Filtered air must get from a robot vacuum's dust bin forward to its blower, by a closed way under the laser scanner. Take the tops of four mounting posts as height 0 and the blower's inlet axis as origin: the inlet is 30 mm wide, 2 mm below, with a foam ring on it. The posts stand 36 mm to each side at 3.5 mm back, and 33 mm to each side at 53.5 mm back, for 2.6 mm screws. At 97.6 mm back, the bin presses a foam frame forward against the duct; the frame's opening is 52 mm wide and centred, from 1.6 to 14.5 mm high, and its border is 3.5 mm. The scanner's screws hang down to 12.3 mm, within 53 mm of a point 30 mm to the right and 23.5 mm back; elsewhere the ceiling is at 22.5 mm. From 97.1 mm back a wall hangs from that ceiling, with a centred notch for the duct's end, 61 mm wide and open up to 18.7 mm. Suction reaches 3.3 kPa.

Height is scarce under the scanner, so the duct is wide and flat there and rises only behind it. I mould it in ABS as a closed channel, since a lid would add a seam to seal. That takes one long slide, drawn out rearward, so the passage widens all the way to its mouth.

- The roof is at 11.5 mm, 0.8 mm under the scanner's screws, and climbs from 75.5 mm back to meet the tall opening.
- The passage is 52 × 12.9 mm at the mouth. Just behind the inlet it is about 6.8 × 50 mm, or 340 mm². This is the tightest place, and the price of passing under the scanner.
- The roof is about 1.6 mm thick. Suction bends it with 0.75 × 0.0033 × (52/1.6)² = 2.6 MPa.
- A flange 2.3 mm thick stands round the mouth, wide enough for the foam's 3.5 mm border.
- A crossbar and two ears, each 2 mm thick, take the four screws; the front pair squeezes the inlet's foam ring.

CAD program (build123d, mm):

```python
"""Fan duct, in the robot's coordinates: rear is +y, right is -x; the inlet's axis is at x = 30, y = -23.5, and the post tops are at z = 52."""

from math import atan2, degrees, radians, tan
from build123d import *

CUT, KEEP = Mode.SUBTRACT, Mode.INTERSECT
DRAFT = 0.7
LEAST_DRAFT = 0.55
THIN_COVE = 0.8
PASSAGE = {2: 2.3, 2.2: 2.5, 2.5: 2.8, 2.6: 2.9, 3: 3.3}  # clearance holes
TOP = 80
FAN_X = 30
FAN_Y = -23.5
FAN_INLET = 30
DUCT_W, DUCT_Z, DUCT_MOUTH, DUCT_Y = 52, (52, 63.5), (57, 66.5), 74.15
DUCT_END = (DUCT_Z[0] + 1.6, DUCT_MOUTH[1])  # the duct's own opening, round which its gasket seals
DUCT_SCREWS = [(FAN_X - 33, 30), (FAN_X + 33, 30)]
DUCT_POSTS = [(FAN_X - 36, -20), (FAN_X + 36, -20)]  # these screws squeeze the fan's gasket
GASKET_W = 3.5


def drafted(sketch, z0, z1, angle=DRAFT):
    """The sketch as it is at z0, carried to z1; it narrows on the way."""
    face = sketch.faces()[0]
    block = Solid.extrude(face.moved(Pos(0, 0, z0 - face.center().Z)), (0, 0, z1 - z0))
    walls = [f for f in block.faces() if abs(f.normal_at().Z) < 0.5]
    return block.draft(walls, Plane((0, 0, z0), z_dir=(0, 0, z1 - z0)), angle) if angle else block


def outline(points, radius=0):
    with BuildSketch() as sketch:
        with BuildLine():
            Polyline(*points, close=True)
        make_face()
        if radius:
            fillet(sketch.vertices(), radius)
    return sketch.sketch


def slab(xs, ys, z0, z1, radius=0, angle=DRAFT):
    """A drafted block between two x and two y."""
    return drafted(outline([(xs[0], ys[0]), (xs[1], ys[0]), (xs[1], ys[1]), (xs[0], ys[1])], radius), z0, z1, angle)


def post(spot, d, z0, z1, angle=DRAFT):
    """A drafted round boss or core, d across at z0."""
    plane, high = Plane((*spot, z0), z_dir=(0, 0, z1 - z0)), abs(z1 - z0)
    return Solid.make_cone(d / 2, d / 2 - high * tan(radians(angle)), high, plane) if angle else Solid.make_cylinder(d / 2, high, plane)


def pin(spot, d, z0, z1):
    return post(spot, d, z0, z1, 0)


def oval(length, width):
    with BuildSketch() as sketch:
        SlotOverall(length, width)
    return sketch.sketch


def along_x(points, xs):
    """A profile of (y, z) between two x."""
    return Solid.extrude(Plane.YZ.offset(xs[0]) * outline(points).face(), (xs[1] - xs[0], 0, 0))


def about(middle, width):
    return middle - width / 2, middle + width / 2


def grown(span, by):
    return span[0] - by, span[1] + by


DUCT_X = about(FAN_X, DUCT_W)


def ear(spot, toward, z0, z1, d=5.4):
    """A screw lug, tied to the wall that lies toward the other point."""
    turn = degrees(atan2(toward[1] - spot[1], toward[0] - spot[0]))
    return drafted(oval(d + 3, d), z0, z1).moved(Location((*spot, 0), turn) * Pos(1.5, 0))


DUCT_NOSE, DUCT_KNEE = FAN_Y - FAN_INLET / 2 - 4, 52


def duct_core():
    """The air's way through the duct; it widens toward the mouth, where its core is drawn."""
    floor, roof, end = DUCT_END[0], DUCT_Z[1] - 1.6, DUCT_Y + 0.6
    profile = [(DUCT_NOSE + 1.6, floor + 1.2), (end, floor), (end, DUCT_MOUTH[1]), (DUCT_KNEE, roof), (DUCT_NOSE + 1.6, roof - 0.95)]
    sides = outline([(DUCT_X[0] + 1.15, DUCT_NOSE), (DUCT_X[1] - 1.15, DUCT_NOSE), (DUCT_X[1], end + 1), (DUCT_X[0], end + 1)])
    core = (along_x(profile, grown(DUCT_X, 5)) & drafted(sides, 40, TOP, 0)).solid()
    return core.fillet(THIN_COVE, core.edges().filter_by(lambda e: e.center().Y < DUCT_Y and abs(e.center().Y - DUCT_KNEE) > 1))


floor, roof = DUCT_Z
with BuildPart() as duct:
    add(along_x([(DUCT_NOSE - 1, floor), (DUCT_Y - 1.3, floor), (DUCT_Y - 1.3, DUCT_MOUTH[1] + 1.3), (DUCT_KNEE - 0.3, roof), (DUCT_NOSE - 1, roof - 0.9)], grown(DUCT_X, 5)))
    add(drafted(outline([(DUCT_X[0] - 0.7, DUCT_NOSE - 0.2), (DUCT_X[1] + 0.7, DUCT_NOSE - 0.2), (DUCT_X[1] + 1.9, DUCT_Y), (DUCT_X[0] - 1.9, DUCT_Y)]), floor, TOP), mode=KEEP)
    add([slab(grown(DUCT_X, 4.2), (DUCT_Y - 2.3, DUCT_Y), floor, z, 0, LEAST_DRAFT) for z in grown(DUCT_END, GASKET_W + 0.3)])
    add(slab((DUCT_POSTS[0][0] - 3.5, DUCT_POSTS[1][0] + 3.5), about(DUCT_POSTS[0][1], 7), floor, floor + 2, 3))
    add([ear(s, (FAN_X, s[1]), floor, floor + 2, 7) for s in DUCT_SCREWS])
    add([duct_core(), pin((FAN_X, FAN_Y), FAN_INLET, floor - 1, floor + 3), *[pin(s, PASSAGE[2.6], 40, floor + 3) for s in DUCT_SCREWS + DUCT_POSTS]], mode=CUT)

result = duct.part
```
